- The fixed core of a flooded boat motor: it carries the stator outside and the rotor's bearings inside.
- All positions lie along the axis, in mm aft of the duct's mouth.
- Aluminium base: bore 16, from 6 to 18, with a 0.5 mm chamfer at its aft end. It must hold the tube for good.
- Stator: bore 16, from 23.5 to 55.5. Its windings stand out 3.5 at each end, with 19.2 clear inside them.
- Two ball bearings, 6 × 13 × 5, from -2 to 3 and from 55 to 60. Their small radial play must survive assembly.
- Room ahead of the base: 17 across.
- Torque 1.6 N m, thrust 80 N either way. Thrust ahead arrives through the aft bearing's outer ring.
- Immersed in salt water. 200 a year.

Salt water runs through this motor, so the tube is stainless 316, turned so that its seats share one axis, and passivated.

The seat in the base is 0.03 mm over size for a press fit. The torque asks it for only 1.6 / 0.008 = 200 N round the surface, and the thrust astern for 80 N along it. In salt water, though, the steel makes the aluminium round it corrode, which would loosen the fit in time. So the seat goes in with barrier paste, and a 6 mm knurl behind a plain pilot, which the program doesn't draw, also keeps it from turning. A press fit also shrinks the bore inside it, which would take up a bearing's play. So the fore bearing sits in a nose 15.8 mm across that stands free ahead of the base, and its seat ends 3 mm before the base begins.

Both bearing seats are 13.02 mm, a sliding fit for retaining compound. The bore between them is 11 mm, which leaves a 1 mm step for the outer rings to push on.

A 19 mm collar, just inside the stator's windings, bears on the base's aft face and takes the thrust ahead. Behind it the tube is 15.94 mm, which leaves a film of adhesive under the stator.

The part in build123d (millimetres):

```python
"""Bearing tube."""

from build123d import *

BASE_Z = (6, 18)
TUBE_D = 16
TUBE_BORE = 11
TUBE_COLLAR_D = 19
TUBE_END_Z = 60
TUBE_NOSE_D, TUBE_NOSE_Z = 15.8, -2  # stands free ahead of the base, so that the press fit doesn't close the fore bearing's seat
STATOR_Z = (23.5, 55.5)
BEARING_D = 13
BEARING_W = 5
BEARING_PLAY = 0.02
PRESS = 0.015
TUBE_FRONT = [(TUBE_NOSE_D / 2 - 0.3, TUBE_NOSE_Z), (TUBE_NOSE_D / 2, TUBE_NOSE_Z + 0.3), (TUBE_NOSE_D / 2, BASE_Z[0]), (TUBE_D / 2 + PRESS, BASE_Z[0] + 1),
              (TUBE_D / 2 + PRESS, BASE_Z[1]), (TUBE_COLLAR_D / 2, BASE_Z[1])]
TUBE_BACK = [(TUBE_D / 2 - 0.53, TUBE_END_Z), (TUBE_D / 2 - 0.03, TUBE_END_Z - 0.5), (TUBE_D / 2 - 0.03, STATOR_Z[0]), (TUBE_COLLAR_D / 2, STATOR_Z[0])]


def bearing_seat(end, way):
    """From an end of the tube inward; a sliding fit, for retaining compound."""
    r = (BEARING_D + BEARING_PLAY) / 2
    return [(r + 0.3, end), (r, end + way * 0.3), (r, end + way * BEARING_W), (TUBE_BORE / 2, end + way * BEARING_W)]


profile = TUBE_FRONT + TUBE_BACK[::-1] + bearing_seat(TUBE_END_Z, -1) + bearing_seat(TUBE_NOSE_Z, 1)[::-1]

with BuildPart() as body:
    with BuildSketch(Plane.XZ):
        with BuildLine():
            for a, b in zip(profile, profile[1:] + profile[:1]):
                if len(b) > 2:
                    RadiusArc(a[:2], b[:2], -b[2])
                else:
                    Line(a[:2], b)
        make_face()
    revolve(axis=Axis.Z)

result = body.part
```
